A switch handle must be lockable in its off position with a padlock of up to 6 mm shackle. This part swings in the handle's arm on a 3 mm cross pin. Distances are from the shaft's axis along the arm, and heights from a fixed steel bracket: the pin is at 24.3 and 34 high, the grip's back at 38 and its front at 60, with a slot 4.8 mm wide from 14 to 78 along. Cheeks 3.9 mm apart steady the part above height 13.

Below them, a 12 mm deep plastic dial has a half ring between radii 8.2 and 15.7, and at off a slot 4 mm wide out to 26.75; the bracket is slotted there too. Unlocked, the part turns with the handle in the ring, pressed back against the handle's boss, 14 mm across round the shaft, by a coil spring of 4.8 mm bore at 16 along, 20 high. A finger moves it. Locked, it resists 520 N sideways. 20,000 a year.

All its work lies in one plane, so it is a blank, 3 mm thick, which fits the 3.9 mm between the cheeks.

At rest the nose ends 0.6 mm above the bracket and turns freely in the ring. A tab reaches 17 mm behind the grip; a finger pushes it forward and the plate swings 20 degrees. The nose then moves about 12 mm outward into the dial's slot and dips up to 2.5 mm into the steel one. At the same time two 6.4 mm holes come clear of the grip's front. A shackle through either one stops the plate from falling back.

The sideways load bends the nose where it leaves the cheeks. The plastic dial may give, so I count on the steel slot, 13 mm below them: 520 N x 13 mm on a section 6.4 x 3 mm is about 700 MPa. That is why I use 16MnCr5, case hardened: its skin, where the bending stress peaks, bears well over 1,000 MPa. A small tang locates the return spring, and the part is tumbled because fingers touch it.

CAD program (build123d, mm):

```python
"""Padlock plate. Drawn flat: x is the height above the bracket plus 40 mm, y is minus the distance from the shaft's axis along the arm. It rests on the handle's boss; a finger pushes the tab behind the grip."""

from build123d import *

THICK = 3
HUB_BACK = 53
HANDLE_FRONT = 100
ARM_BACK = 78
LOCK_SLOT_END = -78
LOCK_Y = -24.3
LOCK_Z = 74
LOCK_PIN = 3
TANG_Y = -16
TANG_Z = 60
PUSH_TAB = 61
NOSE_IN = 8.6
NOSE_OUT = 15
NOSE_Z = 40.6
SHACKLES = [(92.5, -59), (88.7, -70)]
BOSS = 14


def outline(*corners, mode=Mode.ADD):
    """A polygon in the open sketch; a corner (x, y, r) is rounded."""
    clockwise = sum(a[0] * b[1] - a[1] * b[0] for a, b in zip(corners, corners[1:] + corners[:1])) < 0
    with BuildSketch() as shape:
        Polygon(*[c[:2] for c in (reversed(corners) if clockwise else corners)], align=None)
        for x, y, r in (c for c in corners if len(c) == 3):
            fillet(shape.vertices().sort_by_distance((x, y, 0))[0], r)
    add(shape.sketch, mode=mode)


front, rear, end, rest = HANDLE_FRONT - 1, 86, LOCK_SLOT_END + 1.5, -BOSS / 2 - 0.1
with BuildPart() as plate:
    with BuildSketch():
        outline((front, end, 1.5), (front, -22, 12), (82, -22, 3), (63, rest, 3), (HUB_BACK + 2, rest, 1), (HUB_BACK - 0.5, -NOSE_IN, 1),
                (NOSE_Z, -NOSE_IN, 1), (NOSE_Z, -NOSE_OUT, 1), (HUB_BACK, -NOSE_OUT, 1), (TANG_Z - 4, TANG_Y, 0.5),
                (TANG_Z - 1.7, TANG_Y), (TANG_Z - 1.7, TANG_Y - 3, 1), (TANG_Z + 1.7, TANG_Y - 3, 1), (TANG_Z + 1.7, TANG_Y), (TANG_Z + 4, TANG_Y, 0.5),
                (LOCK_Z - 2.5, LOCK_Y - 3.9, 4), (LOCK_Z + 5, LOCK_Y - 3.9, 3), (rear, -36, 3), (rear, -60, 3), (ARM_BACK, -65, 3),
                (PUSH_TAB, -65, 3), (PUSH_TAB, end, 3))
        with Locations((LOCK_Z, LOCK_Y)):
            Circle(LOCK_PIN / 2 + 0.2, mode=Mode.SUBTRACT)
        with Locations(*SHACKLES):  # for padlock shackles to 6 mm; both come clear at the end of the swing
            Circle(3.2, mode=Mode.SUBTRACT)
    extrude(amount=THICK)

result = plate.part
```
